A removable panel closes the rear of a robot's pedestal and carries everything that plugs in there. Positions are (y, z) in mm, from the middle plane and the floor.

- Pedestal: M5 threads at (±108, 54), (±90, 124), (±80, 194), round a window from y -82 to 76, z 50 to 182. A gasket lies between. The pedestal is 242 wide at z 58 and 211 at z 206.
- Cable connector at (-50, 126), which brings in 200 V three-phase for the motors: inserts 28 x 78 pass through; four M4 at ±16, ±51.5 from its centre.
- Battery case at (42, 88): body 56 square; two M4 at ±34 above and below.
- Air union M14 at (42, 160).
- A 14 mm grease plug at (39, 195) must stay reachable.
- Inner cable bracket: M5 at (-23, 102) and (-23, 150).
- Connector and battery case are changed from outside. Cables get tugged; oil mist.
- 1,000 a year.

A flat plate is enough, so it is laser-cut from steel sheet, tapped, tumbled and powder-coated with its threads plugged and its earth spot masked.

The thickness comes from the screws. Connector and battery case must come off from outside, with no hand behind the panel, so their six M4 threads are cut in the plate itself. At 4 mm they have 5.7 turns of thread. That also keeps the plate stiff between the six edge screws and under a tug on the cable.

The outline is 234 mm wide near the foot and 172 at the top, as the pedestal narrows. It overlaps the window on all sides for the gasket.

Openings follow what passes through: 35 x 86 mm for the connector inserts, 56.5 mm square for the battery case, and 14.5 mm for the air union. A 15 mm hole leaves the grease plug free, so grease can be drained with the panel on. The bracket and edge screws have 5.5 mm holes.

The panel has an earth point of its own. It carries 200 V, yet paint and gasket part it from the pedestal, and screws through paint are no sure path for a fault current. So there is a seventh M4 thread at (-10, 65), with a spot 12 mm across left bare round it on the inner face. An M4 x 6 screw clamps the earth wire's ring lug there on a toothed washer. The wire is asked of the harness's designer: green-yellow, 2.5 mm², and 250 mm long to the pedestal's earth, so that the panel can be drawn off before the wire is undone.

CAD program (CadQuery, mm):

```python
"""Connector panel. x and y are the brief's y and z; z runs from the outer face into the pedestal."""

import math
import cadquery as cq

CLEARANCE = {3: 3.4, 4: 4.5, 5: 5.5, 6: 6.6, 8: 9, 10: 11, 12: 13.5, 16: 18}
PANEL_THICK = 4
J1_OUTLET_AT = (61 * math.sin(math.radians(140)), 195)
PANEL_BOLTS = [(side * y, z) for side in (-1, 1) for y, z in ((108, 54), (90, 124), (80, 194))]
CONNECTOR_AT, BATTERY_AT, AIR_INLET_AT = (-50, 126), (42, 88), (42, 160)
CONNECTOR_BOLTS = [(y, z) for y in (-16, 16) for z in (-51.5, 51.5)]  # heavy-duty housing, size 16 B
BATTERY_BOLTS = [(0, -34), (0, 34)]
BRACKET_BOLTS = [(-23, 102), (-23, 150)]
EARTH_AT = (-10, 65)  # the inner face stays bare round it, 12 across


def shifted(points, by):
    return [(u + by[0], v + by[1]) for u, v in points]


def window(width, height, radius, at):
    """A cutter for a rectangular opening with rounded corners."""
    return (
        cq.Workplane("XY")
        .center(*at)
        .rect(width, height)
        .extrude(PANEL_THICK)
        .edges("|Z")
        .fillet(radius)
    )


# the plate, with its waist at y = 130 rounded more widely than the other corners
panel = (
    cq.Workplane("XY")
    .polyline([(-110, 29), (110, 29), (117, 58), (98, 130), (86, 206), (-86, 206), (-98, 130), (-117, 58)])
    .close()
    .extrude(PANEL_THICK)
)
panel = panel.edges("|Z").filter(lambda e: abs(e.Center().y - 130) > 1).fillet(8)
panel = panel.edges("|Z").filter(lambda e: abs(e.Center().y - 130) < 1).fillet(20)

# connector and battery case openings
panel = panel.cut(window(35, 86, 2, CONNECTOR_AT)).cut(window(56.5, 56.5, 8, BATTERY_AT))

# clearance holes, air inlet and outlet, then the M4 threads of the connector, battery case and earth screw
result = (
    panel.faces(">Z")
    .workplane(origin=(0, 0, 0))
    .pushPoints(PANEL_BOLTS + BRACKET_BOLTS)
    .hole(CLEARANCE[5])
    .pushPoints([AIR_INLET_AT])
    .hole(14.5)
    .pushPoints([J1_OUTLET_AT])
    .hole(15)
    .pushPoints(shifted(CONNECTOR_BOLTS, CONNECTOR_AT) + shifted(BATTERY_BOLTS, BATTERY_AT) + [EARTH_AT])
    .hole(4)
)
```
